- The root fitting of a drone's folding arm: it joins the arm's tube to the hinge, and is locked by a hand-turned sleeve.
- Datum: the frame corner on the arm's axis; x outward, y to the fold side.
- Hinge: a vertical 12 mm pin at (26, 40), between ears 52 mm apart. The bushes are 14 mm outside and 17 long, with a flange of 20 x 1 mm.
- Spread, it lies in a half-round seat of 56.1 mm bore on the -y side, up to x = 66.
- The sleeve has an M60 x 3 thread and a throat of 60.14 mm. It covers x = 50 to 118 and may creep 4 mm further inward as it wears. Spray must stay out of its thread.
- The arm is a carbon tube with an insulating outer ply of glass and sealed edges, 50 mm outside, starting at x = 54.
- Two 6.5 mm leads, a 3 mm lead, on the front arms also a 2.2 mm one, and an 8 mm hose pass through.
- Load: 343 N of lift at x = 660, to be held even with the sleeve slack.
- Wet, with pesticide. 4,800 a year.

Three jobs meet here: hinge, lock and tube joint. One die casting in A380 does them all, with the mating faces machined afterwards.

Barrel, thread and tube seat are turned in one chucking, so arm and lock share an axis. The barrel is 56 mm from x = 51 on. The thread runs from 74 to 118, and a groove ahead of it holds an O-ring that keeps spray out at the inner end and brakes the sleeve. The outer end, at x = 118, has no seal on this part: with the sleeve alone, spray gets into the thread there, and 4 mm of it stands bare once the sleeve has crept. I therefore ask the sleeve's designer for a rubber wiper, bonded to the sleeve's outer end, with its lip on the 50 mm tube at x = 124. Up to x = 123 it must be 61 mm wide inside, so that after the creep it covers the thread's end and still clears it by 1 mm. To suit, the knuckle ends at x = 118 and leaves the tube bare for the lip. A short 60 mm land guides the sleeve's throat with 0.07 mm of play a side. At the cross pin, x = 62, the lift makes 205 N m, about 37 MPa in the drilled 2.9 mm wall.

The tube is bonded in a 50.2 mm bore, 64 mm deep, with holes for a 4 mm cross pin. Inboard, a 39 mm way passes the leads and hose.

With the sleeve slack, the lug bears everything. It is 49.7 mm high, with two 5 mm walls, a web between them and a 5 mm fillet at the barrel. I estimate 117 MPa there, against a yield of 160; that wants a test.

The part in CadQuery (millimetres):

```python
"""Knuckle."""

import math
import cadquery as cq

DRAFT = 1
FACING_STOCK = 0.4
TUBE_D = 50
TUBE_START = 54
PIN_AT = (26, 40)
BUSH_D = 14
BUSH_FLANGE = 1
EAR_GAP = 52
LUG_D = 23
LUG_H = EAR_GAP - 2 * BUSH_FLANGE - 0.3
SOCKET_FRONT = 38
HORN_END = 66
BARREL_D, NECK_D, CABLE_WAY_D = 56, 48, 39
LOCK_THREAD = 60
LOCK_TAKE_UP = 4
LOCK_GROOVE = (70.5, 74)
SLEEVE_START = 50
SLEEVE_END = 118
CROSS_PIN_AT = 62
CROSS_PIN_D = 4


def tan(degrees):
    return math.tan(math.radians(degrees))


def outline(*corners):
    """A sketch through corners (x, y) or (x, y, radius)."""
    points = [c[:2] for c in corners]
    sketch = cq.Sketch().polygon([*points, points[0]])
    for x, y, radius in [c for c in corners if len(c) == 3]:
        sketch = sketch.vertices(cq.selectors.NearestToPointSelector((x, y, 0))).fillet(radius).reset()
    return sketch


def spin(*corners):
    """Revolves corners (radius, x) or (radius, x, fillet) about the X axis."""
    profile = outline(*[(x, r, *fillet) for r, x, *fillet in corners])
    return cq.Workplane("XY").placeSketch(profile).revolve(360, (0, 0, 0), (1, 0, 0))


BARREL_START = SOCKET_FRONT + 2
KNUCKLE_START = PIN_AT[0] + 1
LUG_BACK, LUG_FRONT, LUG_WALL, LUG_FILLET = PIN_AT[0] - LUG_D / 2 + 0.5, SLEEVE_START - LOCK_TAKE_UP, 5, 5
BARREL_LAND = LUG_FRONT + LUG_FILLET  # from here on the barrel is turned, and bears in the half-round seat


def knuckle_core():
    return spin(
        (0, LUG_BACK - 1),
        (CABLE_WAY_D / 2 - 0.15, LUG_BACK - 1),
        (CABLE_WAY_D / 2, KNUCKLE_START),
        (CABLE_WAY_D / 2 + 0.2, BARREL_START),
        (TUBE_D / 2 - 3, TUBE_START - 4),
        (TUBE_D / 2 - 2.9, TUBE_START + 0.4),
        (TUBE_D / 2 - 0.9, TUBE_START + 0.4),
        (TUBE_D / 2 - 0.3, SLEEVE_END + 1),
        (TUBE_D / 2, SLEEVE_END + 30),
        (0, SLEEVE_END + 30),
    )


def knuckle_casting():
    """The lug alone bears the arm's lift, should the sleeve be slack."""
    (u, v), wall, barrel = PIN_AT, LUG_WALL, BARREL_D / 2
    thread, clear = LOCK_THREAD / 2 + FACING_STOCK, barrel - 0.5
    lug = outline((LUG_BACK, v), (LUG_BACK, 15, 6), (KNUCKLE_START + 2, 2), (BARREL_LAND, 2), (BARREL_LAND, barrel), (u + 9.5, v + 6))
    pocket = outline((LUG_BACK + wall, 16, 4), (LUG_FRONT - wall, 16, 4), (LUG_FRONT - wall, v - 2, 3.5), (u + 6, v - 11, 5), (LUG_BACK + wall, v - 12, 4))

    # they leave the lug two walls and a web
    pockets = (
        cq.Workplane("XY", origin=(0, 0, 1 - LUG_H / 2))
        .placeSketch(pocket)
        .extrude(LUG_H / 2 - 1 - wall / 2, taper=DRAFT)
        .mirror("XY", union=True)
        .cut(cq.Workplane("YZ").circle((NECK_D + 1) / 2).extrude(LUG_FRONT))
    )

    boss_h = LUG_H / 2 + FACING_STOCK
    boss = cq.Solid.makeCone(LUG_D / 2, LUG_D / 2 - boss_h * tan(DRAFT), boss_h, cq.Vector(u, v, 0))
    knuckle = (
        cq.Workplane("XY")
        .placeSketch(lug)
        .extrude(LUG_H / 2 - 1, taper=DRAFT)
        .union(cq.Workplane(obj=boss))
        .mirror("XY", union=True)
    )
    knuckle = knuckle.cut(
        spin((clear - 0.1, HORN_END), (clear - 0.1, LUG_FRONT, LUG_FILLET), (v + 4, LUG_FRONT - 0.6), (v + 4, HORN_END))
    )
    knuckle = knuckle.union(
        spin(
            (0, KNUCKLE_START),
            (CABLE_WAY_D / 2, KNUCKLE_START),
            (NECK_D / 2, KNUCKLE_START + 0.7),
            (NECK_D / 2, BARREL_START - 0.3),
            (clear, BARREL_START + 0.3),
            (clear, BARREL_LAND + 0.5),
            (barrel + FACING_STOCK, BARREL_LAND + 2.5),
            (barrel + FACING_STOCK, HORN_END),
            (thread, HORN_END + 2),
            (thread, SLEEVE_END + 0.3),
            (TUBE_D / 2 - 1, SLEEVE_END + 0.9),
            (0, SLEEVE_END + 0.9),
        )
    )
    return knuckle.cut(pockets).cut(knuckle_core())


KNUCKLE_OUTSIDE = [(LOCK_THREAD / 2 - 2, SLEEVE_END), (LOCK_THREAD / 2, SLEEVE_END - 2), (LOCK_THREAD / 2, HORN_END + 2.5), (BARREL_D / 2, HORN_END + 0.5), (BARREL_D / 2, BARREL_LAND)]
KNUCKLE_BORE = [(TUBE_D / 2 + 0.7, SLEEVE_END), (TUBE_D / 2 + 0.1, SLEEVE_END - 0.6), (TUBE_D / 2 + 0.1, TUBE_START), (TUBE_D / 2 - 3.5, TUBE_START)]

lug_facing = (
    cq.Workplane("XY", origin=(*PIN_AT, LUG_H / 2))
    .circle((LUG_D + 1) / 2)
    .extrude((EAR_GAP - LUG_H) / 2)
    .mirror("XY", union=True)
)

# reamed through both lug faces, with a 45 degree countersink at each mouth
ream_r, mouth_r = (BUSH_D - 0.03) / 2, (BUSH_D + 0.8) / 2
straight = LUG_H / 2 - (mouth_r - ream_r)
lug_bore = (
    cq.Workplane("XZ", origin=(*PIN_AT, 0))
    .polyline([(0, -LUG_H / 2), (mouth_r, -LUG_H / 2), (ream_r, -straight), (ream_r, straight), (mouth_r, LUG_H / 2), (0, LUG_H / 2)])
    .close()
    .revolve(360, (0, 0, 0), (0, 1, 0))
)

cross_pin_bore = cq.Workplane("XY").center(CROSS_PIN_AT, 0).circle((CROSS_PIN_D + 0.1) / 2).extrude(BARREL_D / 2 + 1, both=True)

result = (
    knuckle_casting()
    .cut(spin((0, SLEEVE_END + 2), (0, SLEEVE_END), *KNUCKLE_OUTSIDE, (33, BARREL_LAND), (33, SLEEVE_END + 2)))
    .cut(spin(*[(r, x) for r, ends in ((BARREL_D / 2, LOCK_GROOVE), (LOCK_THREAD, LOCK_GROOVE[::-1])) for x in ends]))
    .cut(spin((0, SLEEVE_END), *KNUCKLE_BORE, (0, TUBE_START)))
    .cut(lug_facing)
    .cut(lug_bore)
    .cut(cross_pin_bore)
)
```
